A sputter gun hangs through a vacuum chamber's lid and leans towards the sample. This part holds the gun's collar at that angle and seals it to the lid. Datum: the lid's top face and the centre of the gun's hole.

- Lid: hole Ø46; six M6 threads, 10 deep, on a circle of 82, the first at 30° from the direction of lean.
- Collar: a tube of Ø32 outside, welded in. It leans 13° and crosses the centre line 10 above the lid.
- Seal: FKM O-ring 54 x 3 on the lid.
- Loads: 260 N of air pressure inward, and a gun of about 2.5 kg, also with the lid swung up by 75°.
- It passes the gun's return current of 7 A to the lid.
- 120 a year.

All the lean goes into one bore, so the lid needs only straight holes. The blank is a Ø100 disc, 10 thick, turned from 304 with its seal groove; the 32.1 mm bore then follows at 13°. The 0.1 mm of play holds the collar's angle for welding.

The groove is 3.9 wide and 2.3 deep, so the ring is squeezed by 23% and the flange still lands metal to metal, which the return current needs. At the lower face the leaning bore has moved off centre by 2.3 mm. Even there 7.8 mm remain to the groove, and 7.2 mm remain from the groove to the screw holes.

The six holes are counterbored and leave 3.5 mm under the heads. An M6x12 then reaches 8.5 mm into the lid and ends short of its thread's bottom. The heads lie 0.5 mm under the top face.

The model, in build123d:

```python
"""Gun flange."""

from math import radians, tan
from build123d import *

CLEAR = {3: 3.4, 4: 4.5, 5: 5.5, 6: 6.6, 8: 9}
GLAND_DEPTH, GLAND_WIDTH = 0.78, 1.3  # an O-ring's groove, in cords
DOVETAIL_MOUTH, DOVETAIL_FLANK = 0.85, 60  # in cords; degrees from the floor
SLIP = 0.1
GUN_TILT = 13
GUN_FLANGE_D = 100
GUN_FLANGE_T = 10
GUN_BOLT_R = 41
GUN_RING = (54, 3)
GUN_BOLT_SEAT = 3.5
COLLAR_D = 32
GUN_BOLT_ROOM = 11
UP = (0, 0, 1)
RIGHT = (1, 0, 0)
BACK = (0, 1, 0)
CUT = Mode.SUBTRACT
ON_FLOOR = (Align.CENTER, Align.CENTER, Align.MIN)


def at(point, z=UP, x=None):
    """A place: its origin, the way of its z and, if it matters, of its x."""
    return Plane(origin=point, z_dir=z, x_dir=x or (BACK if abs(Vector(z).normalized().X) > 0.999 else RIGHT if abs(Vector(z).X) < 1e-6 else None)).location


def outline(points, plane=Plane.XY, radius=0):
    with BuildSketch(plane) as sketch:
        with BuildLine():
            Polyline(*points, close=True)
        make_face()
        if radius:
            fillet(sketch.vertices(), radius)
    return sketch.sketch


def turned(*points, mode=Mode.ADD):
    """Revolves (diameter, z) points about z."""
    revolve(outline([(d / 2, z) for d, z in points], Plane.XZ), Axis.Z, mode=mode)


def rod(d, start, end, mode=Mode.ADD):
    way = Vector(end) - Vector(start)
    with Locations(at(start, way)):
        Cylinder(d / 2, way.length, align=ON_FLOOR, mode=mode)


def disc(d, z0, z1, mode=Mode.ADD):
    rod(d, (0, 0, min(z0, z1)), (0, 0, max(z0, z1)), mode)


def bore(d, z0, z1):
    disc(d, z0, z1, CUT)


def gland(ring, dovetail=False):
    """The groove of an O-ring (bore, cord): its width at the mouth and at the floor, and its depth."""
    depth = round(GLAND_DEPTH * ring[1], 1)
    mouth = round((DOVETAIL_MOUTH if dovetail else GLAND_WIDTH) * ring[1], 1)
    return mouth, mouth + dovetail * 2 * depth / tan(radians(DOVETAIL_FLANK)), depth


def ring_groove(ring, z, way=-1, dovetail=False):
    """An O-ring's groove in the face at z."""
    middle, (mouth, root, depth) = sum(ring), gland(ring, dovetail)
    turned((middle - mouth, z), (middle + mouth, z), (middle + root, z + way * depth), (middle - root, z + way * depth), mode=CUT)


with BuildPart() as flange:
    disc(GUN_FLANGE_D, 0, GUN_FLANGE_T)
    chamfer(flange.edges().sort_by(Axis.Z)[-1], 1)
    ring_groove(GUN_RING, 0, 1)
    with PolarLocations(GUN_BOLT_R, 6, 30):
        bore(CLEAR[6], 0, GUN_FLANGE_T)
        bore(GUN_BOLT_ROOM, GUN_BOLT_SEAT, GUN_FLANGE_T)
    with Locations(Pos(0, 0, GUN_FLANGE_T) * Rot(0, GUN_TILT, 0)):
        bore(COLLAR_D + SLIP, -20, 10)

result = flange.part
```
